- The fuselage-side face of the left plug-in wing joint. Crews join and part it daily, often with grit about.
- Datum: wing leading edge on the chord line, at the foam stub's outer face. Sizes run aft, then up.
- Stub and wing: the same aerofoil, chord 240, 22.5 above and 8 below the chord line. 3 mm is free between stub and wing fitting.
- Two carbon joiners, 11.9 in diameter, pass at 70 and 150, 4 up.
- Two inner frames lie 23 inboard, with 3.4 holes at 54 and 168, 4 up. Ways of 7.8 lead there through the foam. Tapping screws 2.9 × 13 come through their 2 mm sheet.
- A size A D-sub socket sits at 110, 4 up, on two M2.5 screws 33.3 apart.
- The wing's latch arm, 3 × 8, passes at 36 with a barb reaching 1.4 forward.
- Load: up to 116 N vertically from the joiners.
- 2,000 a year.

This face guides two joiners, a connector and a latch at once, so their positions belong in one moulding. PA6 stands the rubbing of carbon tubes and takes tapping screws.

The plate fills the 3 mm gap and follows the aerofoil. The joiner holes are 12.2, with a 0.6 lead-in to help a crew find them. If one joiner took the whole 116 N, the bearing pressure would be 116 / (11.9 × 2.4) = 4 MPa.

Two bosses, 7.2 at the root, reach 23 through the foam to the frames, so the screws pull on hard parts and don't crush foam. Each is cored from both ends, which keeps the walls thin. The screw's 11 mm of thread fits the 12 deep pilot hole.

The latch window starts at 34.2 and the barb's tip is at 34.6, so it has 0.4 to pass and catch further in. The joiners have 0.15 of play each way in their holes. A window from 34.5 would leave the barb only 0.1, which is 0.05 less than that play, and it could snag behind the plate when a crew pulls the wing off. The connector's screw heads are countersunk, flush with the mating face.

CAD program (FreeCAD, mm):

```python
"""Left root plate, built as the right one and mirrored.

The origin is the wing's leading edge on the aircraft's centreline: x runs aft, z up, and the stub's outer face is at y = -107.
"""

import math
import FreeCAD as App
import Part
from FreeCAD import Vector

FINE_DRAFT = 0.8  # nylon fittings
EDGE = 3.2  # trailing edges: the thinnest foam that fills
FITTING = 3  # root ribs, root plates and tail seats
LEAD_IN = 0.6
SIDES = (1, -1)  # aft and forward of the connector's centre
CABIN_Y = 84
CHORD, CROWN, FLAT = 240, 22, 8  # thickness above and below the chord; the trailing edge's share adds 0.5 above
STUB_Y = 107
RIB_Y = STUB_Y + FITTING
SPAR_Z = 4
JOINER_D = 12
SPARS = {"main": (70, 500, 500), "rear": (150, 680, 420)}  # x, buried tube, joiner
BAY_X = 110
PLUG_WINDOW = (27.2, 10.2)  # D-sub shell size A
PLUG_SCREWS, PLUG_SCREW_D, PLUG_SCREW_HEAD = 33.3, 2.5, 5.6
ROOT_SCREWS, ROOT_BOSS_D, ROOT_HOLE = (54, 168), 7.2, 12  # the bosses reach through the foam to the frames
WING_HOOK_X = 36
HOOK_WINDOW = (6.9, 8.8)


def foil_side(y, nose, tail, height, stop):
    """One side of a NACA four-digit section, from the nose to x = stop."""
    def point(k):
        u = (k / 10) ** 2 * (stop - nose) / (tail - nose)
        full = 2.969 * math.sqrt(u) - 1.26 * u - 3.516 * u ** 2 + 2.843 * u ** 3 - 1.036 * u ** 4
        return Vector(nose + u * (tail - nose), y, height * full + math.copysign(EDGE / 2, height) * u)
    poles = []
    for k in range(11):
        way = (point(k + 0.001) - point(k)) * 1000
        poles += [point(k) - way * (1 / 3), point(k) + way * (1 / 3)]
    poles[0], poles[-1] = point(0), point(10)
    curve = Part.BSplineCurve()
    curve.buildFromPolesMultsKnots(poles, [4] + [2] * 9 + [4], [float(k) for k in range(11)], False, 3)
    return curve.toShape()


def wing_section(y, nose=0, tail=CHORD, above=CROWN, below=FLAT):
    """Cambered, and flat underneath from 15 to 68% of the chord."""
    chord = tail - nose
    under = [Vector(nose + 0.15 * chord, y, -below), Vector(nose + 0.68 * chord, y, -below),
             Vector(tail, y, -EDGE / 2), Vector(tail, y, EDGE / 2)]
    chin = Part.BezierCurve()
    chin.setPoles([Vector(nose, y, 0), Vector(nose, y, -0.6 * below), Vector(nose + 0.06 * chord, y, -0.9 * below), under[0]])
    lines = [Part.LineSegment(a, b).toShape() for a, b in zip(under, under[1:])]
    return Part.Face(Part.Wire([foil_side(y, nose, tail, above, tail), chin.toShape()] + lines))


def countersunk_hole(x, radius, sink_radius):
    """A hole through the plate, with a 90 degree countersink in its outboard face."""
    sink = sink_radius - radius
    hole = Part.makeCylinder(radius, FITTING, Vector(x, STUB_Y, SPAR_Z), Vector(0, 1, 0))
    return hole.fuse(Part.makeCone(radius, sink_radius, sink, Vector(x, RIB_Y - sink, SPAR_Z), Vector(0, 1, 0)))


def drafted_pin(x, y, toward, d, length):
    """A round pin from the face at y, narrowing outboard (1) or inboard (-1)."""
    end = d / 2 - length * math.tan(math.radians(FINE_DRAFT))
    return Part.makeCone(d / 2, end, length, Vector(x, y, SPAR_Z), Vector(0, toward, 0))


def make_right_root_plate():
    plate = wing_section(STUB_Y).extrude(Vector(0, FITTING, 0))
    cuts = [countersunk_hole(x, JOINER_D / 2 + 0.1, JOINER_D / 2 + 0.1 + LEAD_IN) for x, _, _ in SPARS.values()]

    width, height = PLUG_WINDOW
    window = Part.makeBox(width, FITTING, height, Vector(BAY_X - width / 2, STUB_Y, SPAR_Z - height / 2))
    cuts.append(window.makeFillet(2, [e for e in window.Edges if abs(e.Length - FITTING) < 1e-6]))

    width, height = HOOK_WINDOW
    # clears the barb by more than the joiners' play
    cuts.append(Part.makeBox(width, FITTING, height, Vector(WING_HOOK_X - 1.8, STUB_Y, SPAR_Z - height / 2)))

    bosses = [drafted_pin(x, STUB_Y, -1, ROOT_BOSS_D, STUB_Y - CABIN_Y) for x in ROOT_SCREWS]
    for y, toward, d in ((CABIN_Y, 1, 2.4), (RIB_Y, -1, 3.6)):  # pilot holes, and cores from the far end
        cuts += [drafted_pin(x, y, toward, d, ROOT_HOLE) for x in ROOT_SCREWS]

    cuts += [countersunk_hole(BAY_X + u * PLUG_SCREWS / 2, PLUG_SCREW_D / 2 + 0.1, PLUG_SCREW_HEAD / 2) for u in SIDES]

    plate = plate.multiFuse(bosses)
    for tool in cuts:
        plate = plate.cut(tool)
    return plate.removeSplitter()


piece = make_right_root_plate()

result = piece.mirror(Vector(0, 0, 0), Vector(0, 1, 0))
Part.show(result)
```
